Design the pinion for a small brushed motor that drives a toy's propeller through one gear stage. The motor's shaft is 1 mm with a knurl of 1.06 mm over its ridges, and stands 2.2 mm out of the can. Counting from the shaft's free end, the acetal wheel's teeth lie from 0.25 to 1.75 mm. That wheel has 64 teeth, module 0.3, 20 degree pressure angle, profile shift -0.35 and 19.68 mm tip diameter; the centres are 10.97 mm apart and the ratio is 7.11. The motor gives 0.75 mN m at 41,000 rpm and about 1.9 mN m when blocked. 400,000 are needed a year.

The ratio of 7.11 against 64 teeth fixes 9 teeth. So few would be deeply undercut at 20 degrees; a profile shift of +0.35 lessens this and thickens their roots. The tip diameter is 3.48 mm.

PA6 runs well against an acetal wheel, better than acetal on itself, and moulding forms the teeth directly. A blocked motor loads them with 1.9 / 1.35 = 1.4 N.

The pinion is 2 mm long. Flush with the shaft's end, it leaves 0.2 mm to the can. The lowest 0.25 mm of the teeth is chamfered, and the full teeth above cover the wheel's whole width.

The bore is 0.98 mm, so the knurl's ridges sink into it and carry the torque. About 0.5 mm of nylon remains between bore and tooth root. A 0.2 mm chamfer on the motor's side starts it on the shaft.

The part in build123d (millimetres):

```python
"""Pinion."""

import math
from build123d import *

MODULE = 0.3
PINION_TEETH = 9
SHIFT = 0.35
PRESSURE_ANGLE = 20
DEDENDUM = 1.4
PINION_BORE = 0.98
PINION_TIP_D, PINION_THINNING, PINION_FACE, TOOTH_LEAD = 3.48, 0.02, 2, 0.25


def turned(profile):
    """A solid of revolution about z from (radius, height) points."""
    with BuildPart() as part:
        with BuildSketch(Plane.XZ):
            Polygon(*profile, align=None)
        revolve(axis=Axis.Z)
    return part.part


def lead_in(d, z, way, at=(0, 0), size=0.3):
    """The chamfer at the mouth z of a bore that runs up (way 1) or down (-1) from it."""
    return Solid.make_cone(d / 2 + size, d / 2, size, Plane((*at, z), z_dir=(0, 0, way)))


def involute_teeth(teeth, shift, tip_d, thinning):
    """The outline of a spur gear, with a tooth on +x."""
    pitch, angle = MODULE * teeth / 2, math.radians(PRESSURE_ANGLE)
    base, root = pitch * math.cos(angle), pitch - MODULE * (DEDENDUM - shift)
    thickness = MODULE * (math.pi / 2 + 2 * shift * math.tan(angle)) - thinning

    def flank(r, side, k):
        roll = math.acos(min(base / r, 1))
        half = thickness / (2 * pitch) + math.tan(angle) - angle - math.tan(roll) + roll
        a = 2 * math.pi * k / teeth + side * half
        return r * math.cos(a), r * math.sin(a)

    start = max(base, root)
    radii = (start, (start + tip_d / 2) / 2, tip_d / 2)
    with BuildSketch() as sketch:
        with BuildLine():
            for k in range(teeth):
                for side in (-1, 1):
                    ThreePointArc(*(flank(r, side, k) for r in radii))
                    if root < base:
                        Line(flank(root, side, k), flank(base, side, k))
                Line(flank(tip_d / 2, -1, k), flank(tip_d / 2, 1, k))
                Line(flank(root, 1, k), flank(root, -1, k + 1))
        make_face()
    return sketch.sketch


outline = involute_teeth(PINION_TEETH, SHIFT, PINION_TIP_D, PINION_THINNING)
with BuildPart() as part:
    extrude(outline, amount=PINION_FACE, dir=(0, 0, 1))
    tip = PINION_TIP_D / 2
    add(turned([(tip - 2 * TOOTH_LEAD, 0), (tip + 1, 0), (tip + 1, TOOTH_LEAD + 0.5)]), mode=Mode.SUBTRACT)
    Hole(PINION_BORE / 2)
    add(lead_in(PINION_BORE, PINION_FACE, -1, size=0.2), mode=Mode.SUBTRACT)

result = part.part
```
